Where the hollow core of an underwater auger turns round its fixed motor housing, silt must be kept out of the gap. This ring closes the core's open end. The core is a welded-on tube, cut from 6 inch pipe and drawn as 168 mm outside and 164 inside, and its end face is the datum. The housing is 156 in diameter, and on it sits a rubber ring whose lip presses axially on a face 5 mm beyond the core's end, at a diameter of about 169. The rotor turns at 100 rpm and is carried at its far end, so after welding the tube may run out by a millimetre or so. The housing and the new part must never touch. 120 are needed a year.

The lip needs a flat, true face, and the tube's end won't give one after welding. So this is a separate ring of 304, first laser-cut as a blank, then turned.

On one side a seat, 4 deep, is to slip over the core and centre the ring for its weld. A fixed seat of 168.4, to suit a tube of 168, would be too tight for many pipes: 6 inch pipe is nominally 168.3, which would leave a play of only 0.1, and with a tolerance of 1% it can reach 170, 1.6 more than that seat. So the pipe's end is measured first, and the seat is turned 0.4 larger than its widest diameter. The program draws it at 168.7, for nominal pipe, and the measured diameter is entered there as CORE_D. At the most the seat is 170.4, which still leaves the ring a wall of 2.8 there. The outside is 176, which leaves a step of nearly 4 round nominal pipe, and of 3 round the widest, for the weld to lie in. Beyond the core's end the ring is 5 thick, so its outer face stands where the lip expects it. That face runs from 162 to 176 in diameter, with the lip's 169 in the middle.

The bore of 162 leaves 3 mm round the housing. Bore and face are cut last, after the whole rotor is welded, and about the axis of its hub. That takes out the tube's run-out just where it matters. At 100 rpm the lip slides at 0.9 m/s, which a plainly turned stainless face suits.

CAD program (CadQuery, mm):

```python
"""Rotor ring. It sits over the core's inner end, at z = 0. Its bore, and the face that the V-ring wipes, are cut true to the hub once the rotor is welded."""

import cadquery as cq

CORE_D = 168.3  # nominal 6 inch pipe; enter the widest diameter measured at the pipe's end, and the seat is turned to suit
RING_D = 176
RING_BORE = 162
RING_T = 5
RING_SEAT = 4
RING_PLAY = 0.4

seat = CORE_D + RING_PLAY
result = (
    cq.Workplane("XY", origin=(0, 0, -RING_T))
    .circle(RING_D / 2)
    .extrude(RING_T + RING_SEAT)
    .faces(">Z")
    .workplane()
    .cboreHole(RING_BORE, seat, RING_SEAT)
)
```
